- Holds the electronics of a water sensor on the outside of its steel body, dry although the steel drips with condensation.
- Datum: centre of the bed in the body; x toward the lead, y toward the inlet, z outward.
- Bed: 17 mm wide in y, from x = -14 (corners R3.5) and open at +x. In it at (0, 0), a well 10 mm across and 3.4 deep.
- M2.5 × 4 pan head screws, heads 5 mm across, at (-10, 5) and (10, -5); 2.5 mm must engage.
- Magnetic switch, 4.1 × 3.3 × 1.5 mm: as near the well's floor as possible.
- Board: 8 × 13 × 0.8 mm, centred at x = -1, underside at z = 1.8.
- Lead: 4 mm jacket, leaving at y = 3, z = 3.5; 50 N tug.
- Everything is potted in resin.
- Room: z = 15 at most. Up to 70 °C.
- 5,000 a year.

Condensation comes from the steel side, so the housing is a cup closed toward the body and filled with resin from outside. PBT-GF30 is injection moulded with 1° of draft.

The foot is 26 × 16 mm and the height 6.5 mm, with walls of 1.2. A spigot 9.6 mm across and 3.2 long enters the well with 0.2 mm of clearance all round and below. Its 0.8 mm floor puts the switch 1 mm from the steel. Ledges 0.8 mm high on a 1 mm floor carry the board at z = 1.8.

Two opposite corners are cut back for the screws. Their lugs are 1.5 mm thick, which leaves 2.5 mm of thread in the body.

A side pin in the mould forms the cable's hole. At 3.8 mm it squeezes the 4 mm jacket and keeps wet resin in, and a countersink helps the jacket enter. The hollow behind it lets resin grip the jacket against a tug.

The part in CadQuery (millimetres):

```python
"""Pickup housing."""

import cadquery as cq

BOX_L, BOX_W, BOX_H = 26, 16, 6.5  # its foot, in the bed
BOX_WALL, BOX_FLOOR, BOX_R, BOX_EDGE, BOX_DRAFT = 1.2, 1, 1.5, 0.3, 1
BAY_L, BAY_W, LUG_T, LUG_HOLE = 6.5, 6, 1.5, 2.9  # bays for the screw heads at two corners
SCREWS = [(-10, 5), (10, -5)]
SPIGOT_D, SPIGOT_L, SPIGOT_FLOOR = 9.6, 3.2, 0.8  # a closed pocket that reaches into the well
HALL_Z = SPIGOT_FLOOR - SPIGOT_L
LEDGE_W, LEDGE_H = 1, 0.8  # carry the board
CABLE_Y = 3
CABLE_Z = 3.5
GRIP_D, GRIP_CHAMFER = 3.8, 0.4  # a hole that squeezes the jacket and keeps the wet resin in


def box_corners(inset):
    """The housing's outline round its two screw bays."""
    x, y, bay_x, bay_y = BOX_L / 2 - inset, BOX_W / 2 - inset, BOX_L / 2 - BAY_L - inset, BOX_W / 2 - BAY_W - inset
    half = [(bay_x, -y), (bay_x, -bay_y), (x, -bay_y), (x, y)]
    return half + [(-u, -v) for u, v in half]


def box_outline(inset, radius):
    corners = box_corners(inset)
    return cq.Sketch().polygon(corners + corners[:1]).vertices().fillet(radius).reset()


def box_room():
    """The housing's hollow, with a ledge for the board along each side and the pocket for the Hall switch."""
    floor = cq.Workplane("XY", origin=(0, 0, BOX_FLOOR))
    ledges = floor.rarray(BOX_L, BOX_W - 2 * BOX_WALL, 1, 2).box(
        BOX_L, 2 * LEDGE_W, LEDGE_H, centered=(True, True, False)
    )
    pocket = floor.circle(SPIGOT_D / 2 - BOX_WALL).extrude(HALL_Z - BOX_FLOOR, taper=BOX_DRAFT)
    return (
        cq.Workplane("XY", origin=(0, 0, BOX_H))
        .placeSketch(box_outline(BOX_WALL, BOX_R / 2))
        .extrude(BOX_FLOOR - BOX_H, taper=BOX_DRAFT)
        .faces("<Z")
        .edges()
        .fillet(BOX_EDGE)
        .cut(ledges)
        .union(pocket)
    )


CABLE_EXIT = cq.Workplane("YZ", origin=(BOX_L / 2, CABLE_Y, CABLE_Z))

lugs = (
    cq.Workplane("XY")
    .placeSketch(cq.Sketch().rect(BOX_L, BOX_W).vertices().fillet(BOX_R).reset())
    .extrude(LUG_T, taper=BOX_DRAFT)
)
spigot = cq.Workplane("XY").circle(SPIGOT_D / 2).extrude(-SPIGOT_L, taper=BOX_DRAFT)

housing = (
    cq.Workplane("XY")
    .placeSketch(box_outline(0, BOX_R))
    .extrude(BOX_H, taper=BOX_DRAFT)
    .faces(">Z")
    .edges()
    .fillet(BOX_EDGE)
    .union(lugs)
    .union(spigot)
    .faces("<Z")
    .edges()
    .fillet(BOX_EDGE)
    .cut(box_room())
    .copyWorkplane(cq.Workplane("XY", origin=(0, 0, LUG_T)))
    .pushPoints(SCREWS)
    .hole(LUG_HOLE)
    .copyWorkplane(CABLE_EXIT)
    .cskHole(GRIP_D, GRIP_D + 2 * GRIP_CHAMFER, 90, depth=2 * BOX_WALL)
)

result = housing
```
